- The base plate of a geared two-finger gripper. Everything in the gripper is located from it.
- Datum: midway between the two gear axes; x forward, y toward the idler gear.
- Driven gear: on a servo's output at (0, -15). The servo hangs below on 10 mm spacers, with M3 screws at (±5, -0.35) and (±5, -49.85). Its drive disc lies above the plate and has a 9 mm hub that reaches down through it.
- Idler gear: turns on a brass post at (0, 15), which stands on the plate with a 7 mm foot and is clamped to it by an M3 screw. The gears have module 2 and 0.3 mm backlash, so their 30 mm centre distance matters.
- Finger links pivot on M3 screws at (19, ±5.5). The fingers swing at the plate's own level; fully open, the servo-side one reaches in to x = 9.3 near y = -43.
- Mount: two M3 screws at (-23, ±7). A bend in the mount begins at x = -29, and the plate must stay ahead of it.
- Servo stall is 1.0 N m, which loads the idler gear's axis sideways with 106 N when both fingers grip, and up to about 240 N when only the idler's finger is held.
- 1,000 a year.

All the neighbours bolt to one plane, so a flat plate is enough: 2 mm 5052, cut by laser.

The centre distance decides the rest. Servo ears are moulded and their screws have clearance, so they can't locate a gear. The disc's 9 mm hub does it, in a hole reamed to 9.1 mm. The 0.05 mm of sideways play changes the backlash by only 2 x 0.05 x tan 20° = 0.04 mm. That hole and the three 3.05 mm pivots are reamed in one jig.

The outline follows the holes. It is 42 mm wide at the gears and narrows to 23 mm at the back, which ends at x = -27.5, 1.5 mm clear of the mount's bend. A rail 18 mm wide runs out to y = -54 for the servo's far screws, with a 20 x 7 mm window in it. Its edge at x = 9 is only 0.3 mm clear of the open finger, so it can't be wider. Screw holes are 3.4 mm, and outline corners are rounded to 3 mm. The plate is tumbled and clear anodised.

The model, in OpenSCAD:

```openscad
// Claw frame.

$fn = 96;

SHEET = 2;
M3_CLEAR = 3.4;
M4_CLEAR = 4.5;
PIVOT_HOLE = 3.05;  // reamed, to run on an M3 screw
HORN_PCD = 14;  // standard 25T disc horn: four M3 holes
CORNER_R = 3;
SERVO_MID = 10.1;  // output axis to the middle of the case
EAR_PITCH = [49.5, 10];
MODULE = 2;
TEETH = 15;
GEAR_Y = MODULE * TEETH / 2;
LINK_X = 19;
LINK_Y = 5.5;
FRAME_BACK = -27.5;
FRAME_NOSE = 23.5;
FRAME_HALF = 21;
RAIL_W = 18;
RAIL_END = 54;
RAIL_SLOT = 7;
RAIL_SLOT_FROM = 23;
RAIL_SLOT_END = 43;
HUB_HOLE = 9.1;  // reamed pilot for the horn's hub: it sets the gears' centre distance
FRAME_HOLES = [[[11.5, 0], 7], [[-15, 0], M4_CLEAR]];
FOOT_WIDE = 23;
FOOT_SCREW_X = -23;

function on_horn_circle(angles, about = [0, 0]) =
    [for (a = angles) about + HORN_PCD / 2 * [cos(a), sin(a)]];

function grid(pitch, about = [0, 0]) =
    [for (i = [-1, 1], j = [-1, 1]) about + [i * pitch[0] / 2, j * pitch[1] / 2]];

EAR_HOLES = grid(EAR_PITCH, [-SERVO_MID, 0]);
FRAME_PIVOTS = [[0, GEAR_Y], [LINK_X, LINK_Y], [LINK_X, -LINK_Y]];

cheek = [
    [FRAME_BACK, FOOT_WIDE / 2],
    [-RAIL_W / 2, FRAME_HALF],
    [RAIL_W / 2, FRAME_HALF],
    [FRAME_NOSE, LINK_Y + 2]
];
rail = [[RAIL_W / 2, -RAIL_END], [-RAIL_W / 2, -RAIL_END]];
servo_side = [for (i = [3:-1:0]) [cheek[i][0], -cheek[i][1]]];

module holes(places, d) {
    for (p = places) translate(p) circle(d = d);
}

// rounds the outer and the inner corners alike
module round_corners(r) {
    offset(r = -r) offset(r = 2 * r) offset(delta = -r) children();
}

module plate() {
    difference() {
        round_corners(CORNER_R)
            polygon(concat(
                cheek,
                [servo_side[0], servo_side[1]],
                rail,
                [servo_side[2], servo_side[3]]
            ));

        // the window along the servo
        hull()
            holes([
                [0, -RAIL_SLOT_FROM - RAIL_SLOT / 2],
                [0, -RAIL_SLOT_END + RAIL_SLOT / 2]
            ], RAIL_SLOT);

        holes([[0, -GEAR_Y]], HUB_HOLE);
        holes(FRAME_PIVOTS, PIVOT_HOLE);
        holes([for (p = EAR_HOLES) [p[1], p[0] - GEAR_Y]], M3_CLEAR);
        holes(on_horn_circle([90, -90], about = [FOOT_SCREW_X, 0]), M3_CLEAR);
        for (h = FRAME_HOLES) holes([h[0]], h[1]);
    }
}

linear_extrude(height = SHEET) plate();
```
